Weather cover of a beach robot; it tips open at the tail. Datum: floor midway between the axles, x to the tail, y right, z up.
- Hinge line x 380, z 264; opens 33°. Each hinge bracket has M5 bolts at x 385, 335 and 288, z 302, and x 330, z 328.
- A welded frame of 15 x 20 mm aluminium tube lies inside the rim, from x 425 to -370, and shares the three bolts at z 302.
- Stands 3 mm above rails: outer faces y ±275, top z 240, rear end x 405.
- Clears 400 mm tyres (axles x ±325, inner faces y ±293) and a portal 470 wide, top z 750, at x -465 to -405. The portal's ends slope in above z 710, to 424 wide at the top. Ahead of it a camera block 140 wide, top z 718, reaches to x -555.
- Nose: camera, two M4 at y ±22.5, z 391; 20 mm grommet hole at y 89, z 381.
- Tail: 22 mm buttons at y ±110, z 590, and y 0, z 440.
- Flat clear panes, bonded inside, show the front.
- Lifted at the nose with 60 N. Sun, salt, rain.
- At most 1,500 long and 1,000 high; tooling under 5,000 euros.
- Two a year.

The cover must swell out above the tyres and draw in again to sit on the rails. A thermoformed skin would lock on its mould. Rotational moulding in a split mould of welded sheet makes it as one closed skin, and such a mould suits two a year.

The material is PA6, 3 mm thick. The outside is made of flat facets, because the panes are flat and the mould is folded from sheet. Sharp ridges are rounded to R 10, except round the rim. After moulding, the bolt, camera and button holes are drilled. The windows are routed with ribs left between them, on which the panes are bonded.

The mouth is routed from the closed underside. It leaves a flange 8 mm wide all round, which stiffens the edge a little; most of the rim's stiffness comes from the tube frame. Behind x 320 the rim rises by 1 in 4. With a level rim, a point at x 400 would swing down to z 235 as the cover opens, and hit the rail's top at z 240.

The model, in build123d:

```python
"""Shell."""

import functools
import itertools
import math
from build123d import *

RIM, SHELL_WALL, FLANGE_W = 243, 3, 8
TAIL_FROM, TAIL_RISE = 320, 0.25  # the rim rises toward the tail, to clear the rails as it tips
CORNERS = {
    "A": (-645, 0, 832), "B": (-552, 298, 738), "C": (-722, 205, 541), "D": (-666, 307, 459), "E": (-166, 188, 779),  # canopy
    "F": (-277, 297, 702), "G": (-30, 280, 742), "H": (349, 240, 655), "T": (545, 140, 552),  # shoulder and tail
    "L": (-372, 348, 500), "K": (-201, None, 503), "J": (11, 341, 435), "M": (259, 335, 502), "I": (395, 344, 507),  # brows of the wheel arches
    "Q": (-430, 259, 392), "R": (-172, None, 388), "S": (112, None, 378), "V": (432, 257, 390),  # their roots
    "O": (-676, 160, None), "N": (-565, 278, None), "X": (-470, 258, None), "P": (23, 254, None),  # rim
    "Y": (TAIL_FROM, None, None), "W": (448, 250, None), "U": (511, 140, None),
}
IN_PLANE = {"K": "GHJ", "R": "XQP", "S": "PWV", "Y": "PWV"}  # these corners take their y from a flat facet
FLANK = "ACB BCD BDF ABE BFE EFG FKG FLK DLF GKJH HJM HMI HIT COD DON DQL KLQ KQR JKR JRP DNQ NXQ XPRQ JPS JSM MSV IMV IVT TVU UVW VSPYW".split()
ACROSS = "AcC AEe CcoO EGge GHhg HTth TUut ONXPYypxno UuwyYW".split()
CARRYING = "HTth TUut VSPYW vspyw XPRQ ONXPYypxno".split()
BLEND_R, BLEND_FROM, BLEND_RUN_OUT = 10, 20, 25  # ridges that turn by more than so many degrees are rounded, except round the rim; the rounding fades out where a hollow meets them
CORNER_FILLS = {0.6: "BD BF FG IT KL", 0.9: "AB DL DN IV JK VW", 1.2: "NO Uu WY", 1.5: "IM Oo Tt UW", 1.8: "GH NX PX PY", 2.1: "JM"}  # how deep the melt fills these inside corners
RIM_LINE = "ONXPYWUuwypxno"
WINDOWS = {"ACB": (16, 16, 16), "BCD": (16, 16, 18), "BDF": (21, 12, 18), "ABE": (15, 15, 15), "BFE": (15, 24, 17), "AcC": (18, 16, 18), "AEe": (15, 18, 15)}  # ribs along each edge
LOW_WINDOWS = {"COD": [(-712, 214, 511), (-702, 203, 444), (-683, 269, 470)], "CcoO": [(-720, 163, 524), (-720, -163, 524), (-707, -113, 442), (-707, 113, 442)]}
WINDOW_R = 3.5
CAMERA_SCREWS = (-22.5, 22.5)
NOSE_CAMERA_Z = 391
GLAND_AT = (89, 381)
GLAND_HOLE = 20
STOP_AT, RESET_Z, BUTTON_HOLE = (110, 590), 440, 22.5  # IEC 60947-5-1 buttons: a stop at each side of the tail's top (y, z), the reset in the tail
RIM_TUBE_END = (425, 302)
RIM_BOLTS = (40, 90, 137)
LEAF_BOLT = (330, 328)
X, Y, Z = Vector(1, 0, 0), Vector(0, 1, 0), Vector(0, 0, 1)
SIDES = (1, -1)  # right, left
CUT = Mode.SUBTRACT
ON_BASE = (Align.CENTER, Align.CENTER, Align.MIN)


def rod(d, start, way, length, mode=Mode.ADD):
    with Locations(Plane(start, z_dir=way)):
        Cylinder(d / 2, length, align=ON_BASE, mode=mode)


def hole(d, start, way, depth):
    rod(d, start, way, depth, CUT)


def outline(points, plane=Plane.XY, r=0):
    face = Face(Wire.make_polygon([Vector(*p) for p in points]))
    return plane * (face.fillet_2d(r, face.vertices()) if r else face)


def inset(points, widths):
    """A flat polygon with each edge moved in by its width."""
    points = [Vector(*p) for p in points]
    edges = [b - a for a, b in zip(points, points[1:] + points[:1])]
    turn = math.copysign(1, sum(p.cross(e).Z for p, e in zip(points, edges)))
    lines = [(p + Z.cross(e).normalized() * turn * w, e) for p, e, w in zip(points, edges, widths)]
    return [tuple(p + e * ((q - p).cross(f).Z / e.cross(f).Z))[:2] for (p, e), (q, f) in zip(lines[-1:] + lines, lines)]


def corner(name):
    x, y, z = CORNERS[name.upper()]
    z = RIM + TAIL_RISE * max(x - TAIL_FROM, 0) if z is None else z
    if y is None:
        flat = facet(IN_PLANE[name.upper()])
        y = flat.origin.Y - (flat.z_dir.X * (x - flat.origin.X) + flat.z_dir.Z * (z - flat.origin.Z)) / flat.z_dir.Y
    return Vector(x, y if name.isupper() else -y, z)


def left(name):
    return name.swapcase().replace("a", "A")


@functools.cache
def facet(name):
    """The outer face of a facet, with z pointing out of the shell."""
    a, b, c = (corner(k) for k in name[:3])
    normal = (b - a).cross(c - a).normalized()
    return Plane(a, (b - a).normalized(), normal if normal.dot(a - Vector(0, 0, 2 * RIM)) > 0 else -normal)


FACETS = FLANK + [left(f) for f in FLANK] + ACROSS


def on_facet(name, point, way):
    """A frame on a facet's outer face, where a line through the point meets it."""
    flat = facet(name)
    level = Z.cross(flat.z_dir).normalized()
    return Plane(Vector(point) + way * (flat.z_dir.dot(flat.origin - Vector(point)) / flat.z_dir.dot(way)), level, flat.z_dir)


def sunk(name, depth):
    """Where a corner lies when all facets that meet there are moved in by depth; those that carry something count most."""
    normals = [facet(f).z_dir for f in FACETS + 30 * (GLAZED + CARRYING) if name in f]
    a, b, c = (sum((n * n.dot(axis) for n in normals), axis * 1e-6) for axis in (X, Y, Z))
    pull = sum(normals, Vector()) * -depth
    return corner(name) + Vector(pull.dot(b.cross(c)), pull.dot(c.cross(a)), pull.dot(a.cross(b))) / a.dot(b.cross(c))


@functools.cache
def creases():
    """For each edge, the normals of its two facets and the angle by which they turn: outward on a ridge, negative in a hollow."""
    found = {}
    for one, other in itertools.combinations(FACETS, 2):
        if len(shared := set(one) & set(other)) == 2:
            normals, beyond = (facet(one).z_dir, facet(other).z_dir), sum(map(corner, other), Vector()) / len(other) - facet(one).origin
            found["".join(sorted(shared))] = (*normals, math.copysign(normals[0].get_angle(normals[1]), -normals[0].dot(beyond)))
    return found


def meets_hollow(edge):
    return [any(k in name and turn < -1 for name, (*_, turn) in creases().items()) for k in edge]


def blend(edge):
    """What is taken off a ridge to round it."""
    one, other, turn = creases()[edge]
    half, (start, end) = math.radians(turn / 2), map(corner, edge)
    w, deep = BLEND_R * math.sin(half), BLEND_R / math.cos(half) - BLEND_R
    foot = 0.05 - w * math.tan(half)
    section = Wire([Edge.make_three_point_arc((-w, foot), (0, -deep), (w, foot)), *Wire.make_polygon([(w, foot), (w, 1), (-w, 1), (-w, foot)], close=False).edges()])
    plane, length = Plane(start, (one + other).cross(end - start), end - start), (end - start).length
    hollow = meets_hollow(edge)
    stations = [(deep + 0.2, 0), (0, BLEND_RUN_OUT)] if hollow[0] else [(0, -BLEND_R)]
    stations += [(0, length - BLEND_RUN_OUT), (deep + 0.2, length)] if hollow[1] else [(0, length + BLEND_R)]
    return Solid.make_loft([plane.location * Pos(0, up, along) * section for up, along in stations], ruled=True)


@functools.cache
def skin(depth=0):
    """The shell's closed shape with sharp edges, so far under its outer face."""
    at = {k: sunk(k, depth) for k in set("".join(FACETS))}
    faces = [f[0] + f[k:k + 2] for f in FACETS for k in range(1, len(f) - 1)] if depth else FACETS
    return Solid(Shell([Face(Wire.make_polygon([at[k] for k in f])) for f in faces])).fix()


@functools.cache
def outer_skin():
    return skin().cut(*(blend(edge) for edge, (*_, turn) in creases().items() if turn > BLEND_FROM and not set(edge) <= set(RIM_LINE)))


def window(name):
    """A window's corners in its facet's plane."""
    flat, right = facet(name), name if name in FLANK + ACROSS else left(name)
    if right in WINDOWS:
        return inset([tuple(flat.to_local_coords(corner(k)))[:2] for k in name], WINDOWS[right])
    return [tuple(flat.to_local_coords(Vector(x, y if name == right else -y, z)))[:2] for x, y, z in LOW_WINDOWS[right]]


def bed(name):
    """The plane square to the router as it cuts a facet's window."""
    group = next((group for group in ROUTED_TOGETHER if name in group), [name])
    normal = sum((facet(f).z_dir for f in group), Vector()).normalized()
    return Plane(corner(group[0][0]), Z.cross(normal), normal)


def opening(name):
    """A window as the router sees it, in its bed's plane."""
    corners = [bed(name).to_local_coords(facet(name).from_local_coords((*p, -SHELL_WALL / 2))) for p in window(name)]
    return outline([(p.X, p.Y) for p in corners], r=WINDOW_R)


ROUTED_TOGETHER = [group.split() for group in ("ACB BCD", "Acb bcd", "ABE BFE", "Abe bfe", "CcoO COD cod")]
GLAZED = [f for name in (*WINDOWS, *LOW_WINDOWS) for f in ((name, left(name)) if name in FLANK else (name,))]
MOUTH = inset([tuple(corner(k))[:2] for k in RIM_LINE if k not in "Yy"], [FLANGE_W] * len(RIM_LINE))
NOSE_CAMERA = on_facet("CcoO", (0, 0, NOSE_CAMERA_Z), X)
GLAND = on_facet("CcoO", (0, *GLAND_AT), X)
STOPS = [on_facet("HTth", (0, side * STOP_AT[0], STOP_AT[1]), X) for side in SIDES]
RESET = on_facet("TUut", (0, 0, RESET_Z), X)
LEAF_WALLS = dict(zip(SIDES, ("VSPYW", "vspyw")))
RIM_ENDS = {side: on_facet(name, (RIM_TUBE_END[0], 0, RIM_TUBE_END[1]), Y) for side, name in LEAF_WALLS.items()}
LEAF_SEATS = {side: [*(Plane(end.from_local_coords((side * x, 0)), end.x_dir, end.z_dir) for x in RIM_BOLTS), on_facet(LEAF_WALLS[side], (LEAF_BOLT[0], 0, LEAF_BOLT[1]), Y)]
              for side, end in RIM_ENDS.items()}
SHELL_HOLES = {"CcoO": [(GLAND.origin, GLAND_HOLE), *((NOSE_CAMERA.from_local_coords((x, 0)), 4.5) for x in CAMERA_SCREWS)],
               "HTth": [(at.origin, BUTTON_HOLE) for at in STOPS], "TUut": [(RESET.origin, BUTTON_HOLE)],
               "VSPYW": [(at.origin, 5.5) for at in LEAF_SEATS[1]], "vspyw": [(at.origin, 5.5) for at in LEAF_SEATS[-1]]}


def corner_fill(edge, depth):
    """Fills an inside corner; it thins out where the ridge's rounding fades."""
    one, other, turn = creases()[edge]
    start, end = (sunk(k, SHELL_WALL) for k in edge)
    plane, length, slope = Plane(start, (one + other).cross(end - start), end - start), (end - start).length, math.tan(math.radians(turn) / 2)
    first, last = (depth / 2 if hollow and not set(edge) <= set(RIM_LINE) else depth for hollow in meets_hollow(edge))
    stations = [(first, -1), (depth, BLEND_RUN_OUT), (depth, length - BLEND_RUN_OUT), (last, length + 1)]
    return Solid.make_loft([outline([(0, 0.5), (-(h + 0.5) / slope, -h), ((h + 0.5) / slope, -h)], plane.offset(along)).outer_wire() for h, along in stations], ruled=True)


with BuildPart() as shell:
    add(outer_skin())
    add(skin(SHELL_WALL), mode=CUT)
    add([corner_fill(edge, depth) for depth, edges in CORNER_FILLS.items() for right in edges.split() for edge in sorted({"".join(sorted(e)) for e in (right, left(right))})])
    for name in GLAZED:
        prism = extrude(bed(name) * opening(name), 150, both=True, mode=Mode.PRIVATE)
        add(prism.split(facet(name).offset(-2 * SHELL_WALL)), mode=CUT)
    for name, holes in SHELL_HOLES.items():
        for at, d in holes:
            hole(d, at + facet(name).z_dir, -facet(name).z_dir, 2 * SHELL_WALL)
    extrude(outline(MOUTH, Plane.XY.offset(RIM - 1), WINDOW_R), corner("U").Z - RIM + 2 * SHELL_WALL, Z, mode=CUT)

result = shell.part
```
